A drone's battery lid turns on this fixed bracket, which is bonded to the rear of the body. The hinge bolt, M4, lies level, 220 mm from the body's vertical centre line. The body's wall is a surface of revolution: an arc of 80 mm radius, centred 127 mm from that line and 37 mm below the bolt. The lid's knuckle has an eye 12 mm wide and 7 mm in radius, with a rubber washer on each side that must be squeezed from 1.5 to 1.2 mm. Above the eye the knuckle is a 27 mm barrel with a flat underside, 8 mm above the bolt when the lid is shut; this must stop the lid at 100 degrees. Cords take gusts that push the open lid further back. It lives outdoors, and 60 are needed a year.

Two things shape this piece: a doubly curved wall to bond to, and a stop at an odd angle. Printed PA12 gives both in one piece without a mould.

The foot is 70 mm wide and 22 mm high, hollowed to the wall with 0.1 mm for glue. Its width resists the lid's sideways twist far better than a foot as narrow as the hinge.

The yoke is 28 mm wide with a 14.4 mm slot: 12 mm for the eye and 1.2 mm for each washer. This leaves two cheeks of 6.8 mm. The slot itself squeezes the rubber: the eye and two free washers measure 15 mm, so the washers are pushed in wet with soapy water, and the bolt then keeps the cheeks from spreading. The slot's floor lies 9 mm below the bolt, 2 mm clear of the eye.

The stop is the shut knuckle's flat, turned by 100 degrees about the bolt. It becomes a nearly upright outer face, and the barrel lands on it across almost the full width.

The part in OpenSCAD (millimetres):

```openscad
// Hinge bracket. The z axis is the body's vertical centre line, y points to the rear,
// and heights count from the ground under the standing drone: the bolt lies along x
// at y = 220, z = 606.

$fn = 96;

SEAM_Z = 572;  // height of the seam round the body; the centre of the wall's arc lies SHELL_LEAN under it
BOLT_HOLE = 4.3;
SHELL_LEAN = 3;
BODY_R = 207;
CROWN_R = 80;
LID_PIVOT = [220, 606];
LID_RANGE = 100;
LID_WASHER_GAP = 1.2;
KNUCKLE_EYE = 7;
KNUCKLE_W = 12;
HINGE_W = 28;
BOND = 0.1;  // glue line on the body's wall

// A point of a plane, turned anticlockwise.
function turned(point, angle, about = [0, 0]) =
    let (c = cos(angle), s = sin(angle), d = point - about)
    about + [c * d[0] - s * d[1], s * d[0] + c * d[1]];

// A box centred in x and y that stands on z = 0.
module block(size) {
    translate([-size[0] / 2, -size[1] / 2, 0])
        cube(size);
}

// The body's round wall and its glue line, which the bracket is hollowed to.
// Only the stretch behind the bracket is drawn.
module crown() {
    rotate([0, 0, 78])
        rotate_extrude(angle = 24, $fn = 720)
            intersection() {
                translate([BODY_R - CROWN_R, SEAM_Z - SHELL_LEAN])
                    circle(CROWN_R + BOND, $fn = 360);
                translate([BODY_R - 30, SEAM_Z])
                    square([40, 30]);
            }
}

y = LID_PIVOT[0];
z = LID_PIVOT[1];
stop = [for (u = [2, 24]) turned([y + u, z + KNUCKLE_EYE + 1], -LID_RANGE, LID_PIVOT)];

module profile() {
    polygon([
        [195, 576], [stop[1][0] - 8, 576], stop[1], stop[0],
        [y, z], [y - KNUCKLE_EYE, z], [207, 600], [195, 600]
    ]);
    translate(LID_PIVOT)
        circle(KNUCKLE_EYE);
}

module bracket() {
    difference() {
        union() {
            difference() {
                rotate([90, 0, 90])
                    linear_extrude(HINGE_W, center = true)
                        profile();
                // room for the lid's knuckle and its washers
                translate([0, y, z - KNUCKLE_EYE - 2])
                    block([KNUCKLE_W + 2 * LID_WASHER_GAP, 2 * KNUCKLE_EYE + 12, 20]);
            }
            translate([0, 203, 576])
                block([70, 14, 22]);
        }
        crown();
        // bolt hole
        translate([0, y, z])
            rotate([0, 90, 0])
                cylinder(d = BOLT_HOLE, h = 40, center = true);
    }
}

bracket();
```
